Guide and locate two heavy or bulky units as they are lowered by hand onto a vehicle. Heights are from the carrying plate's top.
- Four pins stand on a 4 mm steel plate, two on a 2 mm steel tray. Each plate has a 6.1 mm hole per pin.
- A body cover comes down with slots 10.5 mm wide, in a strip that ends up 6 to 12 mm above the plate.
- A 22 kg battery comes down with round sockets 10.3 mm wide and 27 deep.
- Either unit may arrive up to 3 mm off.
- Sideways load: the battery at 3 g, 650 N on one pin at worst.
- Damp, occasional salt water.
- 720 a year.

One pin should suit both units, so the tighter demands of each set its shape.

The body is 10 mm in diameter, which leaves 0.3 mm of play in the battery and 0.5 in the cover's slots before coating. It stays cylindrical up to 14 mm, above the strip's final position at 6 to 12. Over the last 11 mm it tapers to 4 mm, so it catches a hole that is up to (10.3 − 4)/2 = 3.1 mm off. The total height of 25 mm stays 2 mm short of the socket's floor.

Below the shoulder a 6 mm spigot, 6 mm long, drops into the plate's hole and sets the position. It comes out beneath both plates and is welded there, which leaves the seat on top clean. At 650 N the spigot sees 23 MPa in shear. A push halfway up the cylinder also bends it. The weld lies 2 mm below the tray's top, so if the shoulder gave no support, the lever would be 7 + 2 = 9 mm and the stress 276 MPa, above S235's yield of 235. The shoulder must therefore be held tight on the tray while the pin is welded. Its rim, 4.5 mm from the axis, then takes 650 × 9/4.5 = 1300 N, which leaves 46 MPa of pull and 61 of bending in the spigot, 107 together.

S235 bar turns and welds easily, and the whole pin is a simple lathe job.

The model, in CadQuery:

```python
"""Locating pin."""

import cadquery as cq

PIN_D, PIN_H, PIN_TIP, PIN_SPIGOT = 10, 25, (4, 11), (6, 6)  # the tip and the spigot by diameter and length
CHAMFER = 0.5

pin = (
    cq.Workplane("XZ")
    .polyline(
        [
            (0, -PIN_SPIGOT[1]),
            (PIN_SPIGOT[0] / 2 - CHAMFER, -PIN_SPIGOT[1]),
            (PIN_SPIGOT[0] / 2, -PIN_SPIGOT[1] + CHAMFER),
            (PIN_SPIGOT[0] / 2, 0),
            (PIN_D / 2 - CHAMFER, 0),
            (PIN_D / 2, CHAMFER),
            (PIN_D / 2, PIN_H - PIN_TIP[1]),
            (PIN_TIP[0] / 2, PIN_H),
            (0, PIN_H),
        ]
    )
    .close()
    .revolve(360, (0, 0), (0, 1))
)

result = pin
```
